Behind a robot's foot, this housing shell shelters the wiring between panel sockets and the arm's harness from dust and splashing water; 1,500 a year. From the centre of the foot's upright rear face, it meets a cable opening 176 mm wide, from 49 mm below to 47 mm above, and M6 threads at (±105, ±58), (±35, ±58) and (±105, 0) mm, plus an earth screw at (−105, 29 up), minus being to the right as seen from behind the robot; a 70 × 130 mm circuit board on six press-in standoffs of 4.2 mm sits at 172 mm to the other side, with the standoffs (±29, ±59) and (±29, 0) from its middle. Flat sheets close its top and bottom, a 2 mm frame is welded on its free edges, and over a gasket squeezed to 2 mm the 2 mm lid behind carries a battery holder that reaches 58 mm inward from the lid's outer face; the floor is 104 mm below the centre, and lifting plates stand 549 mm apart.

Flat faces and simple corners make this a job for 2 mm DC01 sheet, laser-cut and folded twice into a U. The back wall is 500 mm wide and 184 mm high, and the sides are 150 mm deep. With the closing sheets it stays clear of the floor and of the lifting plates.

The depth comes from the battery holder: with the lid about 156 mm from the outside of the back wall, some 96 mm stay free behind the holder for wires to turn.

The window is 176 × 94 mm with 14 mm corners, flush with the foot's opening at the top and sides and 2 mm inside its lower edge. Ten 7.5 mm holes round it spread the clamping, so a gasket is pressed evenly, and an eleventh takes the earth screw. Six 4.2 mm holes hold the board's standoffs. Top and bottom stay open in this piece; welding flat ends there is simpler than folding a five-sided tray.

The part in build123d (millimetres):

```python
"""Connector box. The origin is the middle of the back wall's outside, 2 mm off the foot's rear face;
z points away from the foot, y down, and x to the left as seen from behind the robot."""

import math
from build123d import *

SHEET = 2
BEND_RADIUS = 2
BOX_DEPTH = 156
BOX_HALF = 250
BOX_HIGH = 192
PANEL_Y = -178
PANEL_DEEP = 66
BUNDLE, BRANCH, LEADS = 25, 16, 12  # cable bundles in the clamps, which are other parts
CLAMP_SPAN = 64
LINING = 3
X, Y, Z = Vector(1, 0, 0), Vector(0, 1, 0), Vector(0, 0, 1)


def polar(r, angle, about=(0, 0)):
    return about[0] + r * math.cos(math.radians(angle)), about[1] + r * math.sin(math.radians(angle))


def ring(d, count, first=0):
    """Even places on a bolt circle."""
    return [polar(d / 2, first + 360 * k / count) for k in range(count)]


def corners(u, v):
    return [(u, v), (-u, v), (-u, -v), (u, -v)]


def face(origin, way):
    """A face at origin that looks along way; its u runs along x, or along y if it looks along x."""
    way = Vector(way).normalized()
    u = Y if abs(way.X) > 0.99 else X
    return Plane(origin, u - way * u.dot(way), way)


def seat_on(plane, spots=((0, 0),), lift=0, turn=0):
    return [plane.location * Location((u, v, lift), (0, 0, turn)) for u, v in spots]


BOX_SCREWS = corners(105, 58) + corners(35, 58) + ring(210, 2)
EARTH_AT = (-105, -29)  # the earth screw clamps lug, box wall and a steel spacer to the base's machined face; all are masked from the coat


def outline(points):
    """A face in XY through (u, v) corners; a third figure rounds that corner."""
    edges, stops = [], []
    for k, p in enumerate(points):
        here = Vector(*p[:2])
        if len(p) < 3 or not p[2]:
            stops.append((here, None, here))
            continue
        back, on = ((Vector(*points[i % len(points)][:2]) - here).normalized() for i in (k - 1, k + 1))
        half = math.acos(back.dot(on)) / 2
        run = p[2] / math.tan(half)
        stops.append((here + back * run, here + (back + on).normalized() * (p[2] / math.sin(half) - p[2]), here + on * run))
    for (start, middle, end), (following, _, _) in zip(stops, stops[1:] + stops[:1]):
        if middle is not None:
            edges.append(Edge.make_three_point_arc(start, middle, end))
        if (following - end).length > 1e-6:
            edges.append(Edge.make_line(end, following))
    return Face(Wire(edges))


def rod(d, start, end, origin=(0, 0, 0), way=Z):
    return Solid.make_cylinder(d / 2, end - start, face(Vector(origin) + Vector(way) * start, way))


def prism(points, start, end, way=Z, edge=0):
    """Corners (x, y), (x, z) or (y, z) drawn out along z, y or x, with the rims rounded."""
    plane = Plane.XY if way is Z else Plane.XZ if way is Y else Plane.YZ
    solid = Solid.extrude((plane * outline(points)).translate(way * start), way * (end - start))
    if edge:
        rims = [e for e in solid.edges() if abs((e.end_point() - e.start_point()).dot(way)) < 1e-6]
        solid = solid.fillet(edge, rims)
    return solid


def oblong(u0, u1, v0, v1, r=0):
    return [(u0, v0, r), (u1, v0, r), (u1, v1, r), (u0, v1, r)]


def through(plane, d, depth, spots):
    """Plain holes from a face into the piece that is being built."""
    add([at * rod(d, -depth, 0) for at in seat_on(plane, spots)], mode=Mode.SUBTRACT)


FOAM_SET = 2
BOX_FRAME = BOX_DEPTH - SHEET - FOAM_SET  # the face that the lid seals on
BOX_INSIDE, BOX_SIDE = BOX_FRAME - SHEET, BOX_HIGH / 2 - BEND_RADIUS - SHEET
BOX_WINDOW = oblong(-88, 88, -47, 47, 14)
BOARD_AT = (172, 0)
BOARD_SCREWS = corners(29, 59) + [(-29, 0), (29, 0)]
PANEL_FRONT = 112


def saddle_fold(bundle):
    d = bundle + 2 * LINING - 0.5  # it squeezes its rubber sleeve
    return [(-CLAMP_SPAN / 2 - 10, 0), (-d / 2, 0), (-d / 2, d), (d / 2, d), (d / 2, 0), (CLAMP_SPAN / 2 + 10, 0)]


FOLD = {
    "Connector box": [(-BOX_HALF, BOX_INSIDE), (-BOX_HALF, 0), (BOX_HALF, 0), (BOX_HALF, BOX_INSIDE)],
    "Connector plate": [(-BOX_HIGH / 2, -16), (-BOX_HIGH / 2, 0), (BOX_HIGH / 2, 0), (BOX_HIGH / 2, -16)],
    "Cable clamp": saddle_fold(BUNDLE),
    "Branch clamp": saddle_fold(BRANCH),
    "Motor lead clamp": saddle_fold(LEADS),
    "Elbow panel": [(PANEL_Y + PANEL_FRONT, PANEL_DEEP), (PANEL_Y, PANEL_DEEP), (PANEL_Y, -PANEL_DEEP), (4, -PANEL_DEEP), (4, 0), (98, 0)],
    "Zero mark plate": [(-12, 0), (20, 0), (20, 112)],
}


def fold_section(path):
    """The section of a sheet that is bent square at each corner of its underside."""
    under, over = [], []
    for k, p in enumerate(path):
        ways = [(Vector(*b) - Vector(*a)).normalized() for a, b in zip(path[max(k - 1, 0):k + 1], path[max(k, 1):k + 2])]
        far = Vector(*p) + sum((Z.cross(w) * SHEET for w in ways), Vector())
        radii = (0, 0) if len(ways) == 1 else (BEND_RADIUS + SHEET, BEND_RADIUS)[::round(ways[0].cross(ways[1]).Z)]
        under.append((*p, radii[0]))
        over.append((far.X, far.Y, radii[1]))
    return Plane.XZ * outline(under + over[::-1])


def beside(centre, spots):
    return [(centre[0] + u, centre[1] + v) for u, v in spots]


with BuildPart() as box:
    extrude(fold_section(FOLD["Connector box"]), BOX_SIDE, both=True)
    wall = Plane.XY.offset(SHEET)
    add(prism(BOX_WINDOW, 0, SHEET), mode=Mode.SUBTRACT)
    through(wall, 4.2, SHEET, beside(BOARD_AT, BOARD_SCREWS))
    through(wall, 7.5, SHEET, [*BOX_SCREWS, EARTH_AT])

result = box.part
```
